A ball screw's bearing sits in an aluminium block and must be held down from above. Datum is the block's top face, 33 x 27 mm, with the screw's axis in its middle. From this face up, a part may overhang the block's two long sides: there is 5 mm of room beyond each, for 11 mm to either side of the axis.

The bearing's outer ring, 17 mm in diameter, lies 1.0 mm below this face in an open bore. A shim, nominally 0.25 mm thick, goes on top of it. The inner ring and a 9 mm screw collar turn inside and must stay free. When the gripper grips, the screw pulls the bearing upward with as much as 910 N.

A steel slider comes down above this part until its underside is 2.65 mm over the datum. It must be stopped after 0.15 mm more. Four M3 cap screws on a 26 mm circle, at 45° to the block's sides, lie sunk in the block. A 2.5 mm key must reach them with this part in place. We make 400 a year.

The slider's stop fixes the height above the block at 2.5 mm, and nothing may stand above that. So this is a flat ring with countersunk screws.

A spigot of 16.95 mm diameter and 0.75 mm length enters the bearing's bore. With the 0.25 mm shim it fills the 1.0 mm gap, and the shim is picked so that the seated ring just nips the bearing. The 14.5 mm bore leaves the inner ring and collar free.

Four M2 screws on a 22 mm circle carry the pull: 910/4 = 228 N each, or 110 MPa in the thread. They sit between the sunk M3 screws, which a key reaches through four 3.2 mm holes.

C45 steel suits a thin ring that is bent by the thrust and struck by the slider. It is turned from bar to 31 mm, then drilled and countersunk, and blackened.

The part in build123d (millimetres):

```python
"""Retainer."""

import math
from build123d import *

LEAD_IN = 0.3
BEARING_D = 17
RETAINER_D, RETAINER_T, RETAINER_SPIGOT, SHOULDER_D, SPIGOT_PLAY = 31, 2.5, 0.75, 14.5, 0.05
RETAINER_SCREWS = [(11 * x, 11 * y) for x, y in ((1, 0), (0, 1), (-1, 0), (0, -1))]
KEY_HOLE = 3.2
GEARHEAD_PCD = 26
GEARHEAD_SCREWS = [(GEARHEAD_PCD / 2 * math.cos(math.radians(a)), GEARHEAD_PCD / 2 * math.sin(math.radians(a))) for a in range(45, 360, 90)]
SUNK_SEAT = {2: (2.4, 4.5)}  # clearance hole, countersink for ISO 10642
UP = Rot(0, 0, 0)


def outline(corners):
    """A polygon whose corners (u, v, radius) are rounded."""
    with BuildSketch() as sketch:
        with BuildLine():
            Polyline(*[corner[:2] for corner in corners], close=True)
        make_face()
        for u, v, radius in (corner for corner in corners if len(corner) == 3):
            fillet(sketch.vertices().sort_by_distance((u, v, 0))[0], radius)
    return sketch.sketch


def turn(profile, mode=Mode.ADD):
    """Revolves a profile of (diameter, z) about the z axis."""
    revolve(Plane.XZ * outline([(d / 2, z) for d, z in profile]), Axis.Z, mode=mode)


def holes(points, facing, profile):
    """Cuts a hole of profile (diameter, depth) at each point of a face that looks toward facing."""
    with BuildPart(mode=Mode.PRIVATE) as tool:
        turn([(0, 0), *[(d, -depth) for d, depth in profile], *([(0, -profile[-1][1])] if profile[-1][0] else [])])
    with Locations(*[Pos(*point) * facing for point in points]):
        add(tool.part, mode=Mode.SUBTRACT)


def countersunk(d, length):
    clear, head = SUNK_SEAT[d]
    return [(head, 0), (clear, (head - clear) / 2), (clear, length)]


spigot = BEARING_D - SPIGOT_PLAY
with BuildPart() as retainer:
    turn([(SHOULDER_D, -RETAINER_SPIGOT), (spigot - 2 * LEAD_IN, -RETAINER_SPIGOT), (spigot, LEAD_IN - RETAINER_SPIGOT), (spigot, 0), (RETAINER_D, 0),
          (RETAINER_D, RETAINER_T - LEAD_IN), (RETAINER_D - 2 * LEAD_IN, RETAINER_T), (SHOULDER_D, RETAINER_T)])
    holes([(x, y, RETAINER_T) for x, y in RETAINER_SCREWS], UP, countersunk(2, RETAINER_T))
    with Locations(*GEARHEAD_SCREWS):
        Hole(KEY_HOLE / 2)

result = retainer.part
```
